Close the ends of an aluminium spray bar and give each end something to be screwed to. The bar is 16 mm round, with a 10 mm hole drilled 16 mm deep in each end; a narrower water way goes on from there. Pressure is up to 6 bar.

Each end of the finished bar stands against a flat plate. An M5 screw comes through that plate on the bar's axis and reaches up to 9 mm past it. The bar is cut short so that there are 3 mm between its end and the plate. No water may leak along the screw, and tightening it with 4 N m mustn't turn your part in the bar. We build 200 robots a year with four of these in each.

The plug is a shank with a head, turned from 6061. That is aluminium like the bar, so the two don't corrode each other. It stays bare.

The head is 16 mm across, flush with the bar, and 3 mm thick to fill the gap. The screw clamps it straight against the plate. The shank is 9.85 mm by 15 mm, which leaves a thin gap for epoxy and 1 mm before the hole's floor.

Water pushes with 0.6 MPa × 79 mm² = 47 N, almost nothing for 460 mm² of glue. Tightening is harder on it: 4 N m / (460 mm² × 4.9 mm) = 1.8 MPa, still low for epoxy.

The M5 thread is 11 mm deep, more than the screw's 9. The hole is blind, and its drill point stops about 3 mm short of the wet end, so the screw never meets water.

CAD program (CadQuery, mm):

```python
"""Bar plug."""

import cadquery as cq

SPRAY_D = 16
PLUG_HEAD, PLUG_L, PLUG_HOLE = 3, 18, (10, 16)
PITCH = {3: 0.5, 4: 0.7, 5: 0.8, 6: 1, 8: 1.25}


def tapped(d, depth):
    """The room of a blind tapped hole from z = 0 down: thread, three pitches of core hole, and the drill's point."""
    core, floor = round(d - PITCH[d], 1), -depth - 3 * PITCH[d]
    return (
        cq.Workplane("XZ")
        .polyline([
            (0, 0),
            (d / 2, 0),
            (d / 2, -depth),
            (core / 2, -depth),
            (core / 2, floor),
            (0, floor - 0.3 * core),
        ])
        .close()
        .revolve(360, (0, 0, 0), (0, 1, 0))
    )


shank = PLUG_HOLE[0] - 0.15
plug = (
    cq.Workplane("XY")
    .circle(SPRAY_D / 2)
    .extrude(-PLUG_HEAD)
    .faces(">Z")
    .edges()
    .chamfer(0.5)
    .faces("<Z")
    .workplane()
    .circle(shank / 2)
    .extrude(PLUG_L - PLUG_HEAD)
    .faces("<Z")
    .edges()
    .chamfer(0.6)
    .cut(tapped(5, 11))
)

result = plug
```
